Two of these carry the swinging arm of a microscope stand, so 2,000 are needed a year. Measured up from the face of the member that holds it, the pin is pressed into an 18.00 bore that reaches down 25.5 and opens into a recess 22 across and at least 3.5 deep; above, a PTFE-lined bush of 16.00 bore turns on it from 1.25 to 26.25, a friction washer from 26.5 to 28 must be kept from turning by it through a hole 16.2 across with flats 13.2 apart, and an M8 retainer enters it, with a neck ending at 28.15 and a thread reaching down to 16.15. It bends under 57 N m in use and 130 N m when someone leans on the arm, and one of the two also has a link hanging from it with up to 170 N.

Bending at the face decides the steel. The journal is 15.97 across there, so 130 N m gives 130,000 / 400 mm³ = 325 MPa, about half the yield of 42CrMo4.

The pin is turned, tapped and milled, and its journal is ground. The 0.03 mm of play in the bush is kept small because the arm multiplies it. A 2 mm cone joins the 18.04 seat to the journal; it lets the grinding wheel run out and avoids a sharp step where the bending is greatest.

The seat is 0.04 over its bore. A head 21.5 across and 3.5 thick lies within the recess and carries a hanging link, so the press fit doesn't have to.

Two flats, 13 apart and 1.5 long, reach 1 mm into the washer and key it. The tip ends at 27.5, which leaves 0.65 mm below the retainer's neck, so the retainer can be turned further in as parts wear. The thread is 16 deep.

The model, in CadQuery:

```python
"""Pivot pin. A link can hang on the head."""

from math import radians, tan
import cadquery as cq

EDGE, BREAK = 0.5, 0.3  # chamfers on the head and on the tip
PITCH = {5: 0.8, 8: 1.25, 10: 1.5, 12: 1.75}  # ISO 261 coarse threads
CORE = {5: 4.2, 8: 6.8, 12: 10.2}  # their tap drills
LINK_H = 30
RECESS_H = 4.5
SHIM_T = 1
EYE_D = 18
EYE_FIT = 0.04
JOURNAL_D = 16
JOURNAL_PLAY = 0.03  # ground
PIN_HEAD_D = 21.5
PIN_HEAD_T = 3.5
PIN_CONE = 2
PIN_THREAD = 16
KEY_AF = 13
KEY_L = 1.5
KEY_IN = 1
RETAINER_M = 8
EYE_L = LINK_H - RECESS_H
PIN_TOP = SHIM_T + EYE_L + KEY_IN


def point(d):
    """Height of a twist drill's point."""
    return d / 2 / tan(radians(59))


def tapped(m, depth):
    """A blind thread with its tap drill two pitches deeper."""
    core, bottom = CORE[m], depth + 2 * PITCH[m]
    return (
        cq.Workplane("XZ")
        .polyline([(0, 0), (m / 2, 0), (m / 2, -depth), (core / 2, -depth), (core / 2, -bottom), (0, -bottom - point(core))])
        .close()
        .revolve(360, (0, 0), (0, 1))
    )


def plain_pin():
    """Seat and journal, with a cone between them and two flats at the tip; z = 0 is the face of the member that holds the pin."""
    seat, journal = (EYE_D + EYE_FIT) / 2, (JOURNAL_D - JOURNAL_PLAY) / 2
    pin = (
        cq.Workplane("XZ")
        .polyline([(0, -EYE_L), (seat, -EYE_L), (seat, -PIN_CONE), (journal, 0), (journal, PIN_TOP), (0, PIN_TOP)])
        .close()
        .revolve(360, (0, 0), (0, 1))
        .faces(">Z")
        .edges()
        .chamfer(BREAK)
    )
    flats = (
        cq.Workplane("XY", origin=(0, 0, PIN_TOP))
        .pushPoints([(0, side * (KEY_AF + JOURNAL_D) / 2) for side in (1, -1)])
        .rect(JOURNAL_D, JOURNAL_D)
        .extrude(-KEY_L)
    )
    return pin.cut(flats).cut(tapped(RETAINER_M, PIN_THREAD).translate((0, 0, PIN_TOP)))


head = (
    cq.Workplane("XY", origin=(0, 0, -EYE_L))
    .circle(PIN_HEAD_D / 2)
    .extrude(-PIN_HEAD_T)
    .faces("<Z")
    .edges()
    .chamfer(EDGE)
)

result = plain_pin().union(head)
```
